- Holds a pencil in a shirt pocket: grips thin cloth and takes 1 mm of cloth without staying bent.
- Datum: mouth of the pencil's cap, z = 0, rearward.
- Cap outside: 11.8 mm to z = 23, 11.4 at z = 33, 10.4 at z = 42, 8.6 at z = 51.5.
- Entry: a slot in the cap's side, 0.6 mm wide along the axis and 4.6 mm long, centred on z = 51.5.
- Seat inside: a channel 4.5 mm wide and 0.4 mm deep, floor at z = 51.27. An M2 screw on the axis clamps against a 7 mm nut. The cap's inside there is 7.7 mm across.
- Stay within 10 mm of the axis.
- Gold finish to match the cap; 100,000 a year.

Taking cloth without staying bent calls for a leaf spring: spring-hard phosphor bronze strip, 0.46 mm thick, cut and bent in a progressive die, then gold plated.

A straight tongue, 4.4 mm wide, passes the slot and fills the channel, so one screw holds it without wagging. It needs no bending after fitting.

The arm narrows from 4.4 mm at the knee to 1.4 mm near the foot, following the falling bending moment. The knee is bent 4 degrees further than it sits, which presses the foot down about 1.2 mm, or 1.4 N at an estimated 1.15 N/mm. With 1 mm of cloth the force is about 2.5 N; over 19 mm that gives 48 N mm / 0.155 mm³ = 310 MPa at the knee.

Two ears folded down at the tip form the foot. Their ramp climbs over cloth and their round heel rests on the cap. The outer face stands 8.3 mm from the axis at most.

CAD program (OpenSCAD, mm):

```openscad
/*
Clip, drawn as it sits on the cap, with the knee at 83 degrees; the die bends it 4 degrees further, to 87.

X runs from the toe to the root, Z toward the cap.
*/

$fn = 96;
eps = 0.01;

CAP_L = 54.5;
CAP_D = 11.8;
CLIP_OUT = 8.3;
CLIP_TILT = 2;
CLIP_T = 0.46;
CLIP_R = 0.92;
ARM_L = 8.5;
BOW_R = 60;
BOW = 5;
ROOT_L = 7;
KNEE_R = 1.4;
STEP_X = 14.5;
FOOT_L = 4.8;
FOOT_H = 2.75;
FOOT_R = 1.1;
TOE_H = 0.7;
SHANK_W = 1.4;
SHANK_L = 0.6;
ARM_W = 2.8;
ROOT_W = 4.4;
// the tongue crosses the cap and ends so far beyond its axis
TONGUE_END = 2.8;
TONGUE_EDGE = 0.5;
KNEE = 90 - CLIP_TILT - BOW;

// A unit step toward the crown (Y), leaning toward the axis (X is the radius).
function heading(degrees) = [-sin(degrees), cos(degrees)];

LEG_L = ([CLIP_OUT, 0] + heading(CLIP_TILT) * ARM_L
    + (heading(CLIP_TILT + 90) - heading(CLIP_TILT + BOW + 90)) * (BOW_R + CLIP_T)
    + heading(CLIP_TILT + BOW) * ROOT_L
    + (heading(CLIP_TILT + BOW + 90) - heading(180)) * (KNEE_R + CLIP_T)).x;
SCREW_HOLE = 2.2;

// The side of the clip's foot: a ramp from the toe to a round heel.
module foot_side() {
    x = FOOT_L - FOOT_R;
    z = FOOT_H - FOOT_R;
    hull() {
        polygon([[0, 0], [FOOT_L, 0], [FOOT_L, z], [0, TOE_H]]);
        translate([x, z]) circle(FOOT_R);
    }
}

// A unit step along a slope, in degrees.
function step(slope) = [cos(slope), sin(slope)];

// The points of an arc that turns from one slope to another, in degrees.
function bend(centre, radius, start, end, steps = 24) =
    [for (i = [0 : steps])
        let (a = start + (end - start) * i / steps)
        centre + radius * [sin(a), -cos(a)]];

outer_r = CLIP_R + CLIP_T;
edge = [
    [0, SHANK_W / 2],
    [FOOT_L + SHANK_L, SHANK_W / 2],
    [STEP_X, ARM_W / 2],
    [STEP_X + SHANK_L, ROOT_W / 2],
    [CAP_L, ROOT_W / 2]
];

// A round-cornered trough, open toward the cap.
module trough(r, top) {
    w = SHANK_W / 2 + r;
    hull() {
        for (s = [-1, 1])
            translate([s * SHANK_W / 2, outer_r]) circle(r);
        translate([-w, outer_r]) square([2 * w, top - outer_r]);
    }
}

module foot() {
    intersection() {
        translate([-eps, 0, 0])
            rotate([90, 0, 90])
                linear_extrude(FOOT_L + 2 * eps)
                    difference() {
                        trough(outer_r, 2 * FOOT_H);
                        trough(CLIP_R, 2 * FOOT_H + eps);
                    }
        rotate([90, 0, 0])
            linear_extrude(2 * ROOT_W, center = true)
                foot_side();
    }
}

// arm, bow, root, knee and leg, with the tongue at the end of the leg
rise = BOW + KNEE;
bow_centre = [ARM_L, BOW_R + CLIP_T];
knee_centre = bow_centre + ROOT_L * step(BOW) + (BOW_R - KNEE_R) * [sin(BOW), -cos(BOW)];
leg_end = knee_centre + (LEG_L + TONGUE_END) * step(rise);
tip = leg_end + (KNEE_R + CLIP_T / 2) * [sin(rise), -cos(rise)];

module clip_side() {
    polygon(concat(
        [[FOOT_L - eps, 0]],
        bend(bow_centre, BOW_R + CLIP_T, 0, BOW),
        bend(knee_centre, KNEE_R + CLIP_T, BOW, rise),
        [leg_end + (KNEE_R + CLIP_T) * [sin(rise), -cos(rise)],
         leg_end + KNEE_R * [sin(rise), -cos(rise)]],
        bend(knee_centre, KNEE_R, rise, BOW),
        bend(bow_centre, BOW_R, BOW, 0),
        [[FOOT_L - eps, CLIP_T]]
    ));
}

module plan() {
    polygon(concat(
        [for (p = edge) [p.x, -p.y]],
        [for (i = [len(edge) - 1 : -1 : 0]) edge[i]]
    ));
}

module clip() {
    difference() {
        intersection() {
            rotate([90, 0, 0])
                linear_extrude(ROOT_W + 2 * eps, center = true)
                    clip_side();
            translate([0, 0, -eps])
                linear_extrude(CAP_D + eps)
                    plan();
        }
        translate([tip.x, 0, tip.y])
            rotate([0, CLIP_TILT, 0]) {
                // screw hole
                translate([0, 0, -TONGUE_END])
                    rotate([0, 90, 0])
                        cylinder(d = SCREW_HOLE, h = 2 * CLIP_T, center = true);
                // chamfered corners of the tongue
                for (s = [-1, 1])
                    translate([0, s * ROOT_W / 2, 0])
                        rotate([-45 * s, 0, 0])
                            translate([-CLIP_T, -TONGUE_EDGE, -TONGUE_EDGE / sqrt(2)])
                                cube([2 * CLIP_T, 2 * TONGUE_EDGE, TONGUE_EDGE]);
            }
    }
}

union() {
    clip();
    foot();
}
```
